The connector pedestal of a motor stands metal to metal on the frame, because that contact also earths it, and something must keep water out of the joint. The pedestal's underside has a groove for it, 3 mm wide and 0.8 mm deep, whose middle line is a 30 mm square with corners of 3 mm radius. The joint is screwed down once and sees splashes and jets; 10,000 motors are built a year.

The groove sets the squeeze, so the seal only has to stand proud of it by the right amount. A strip 1 mm thick in a 0.8 mm groove is pressed by 20 %, enough to seal and little enough for small screws to close the joint onto metal.

Rubber does not shrink in volume, so it needs room beside it. At 2 mm wide the strip fills 2 × 1 / (3 × 0.8) = 83 % of the groove, and nothing is pinched between the metal faces.

The shape is a plain frame, 32 mm outside and 28 inside, with corners that follow the groove. It is cut from NBR sheet on a steel-rule die, in one piece, so there is no joint to leak as there would be with cord cut to length.

The part in OpenSCAD (millimetres):

```openscad
// Pedestal gasket.

$fn = 96;

GASKET_T = 1;
TROUGH = 30;
TROUGH_R = 3;
STRIP_W = 2;

eps = 0.01;

module rounded_square(w, r) {
    offset(r) square(w - 2 * r, center = true);
}

// A strip along the middle of the pedestal's groove.
module strip(width) {
    difference() {
        rounded_square(TROUGH + width, TROUGH_R + width / 2);
        rounded_square(TROUGH - width, TROUGH_R - width / 2);
    }
}

linear_extrude(GASKET_T) strip(STRIP_W);
```
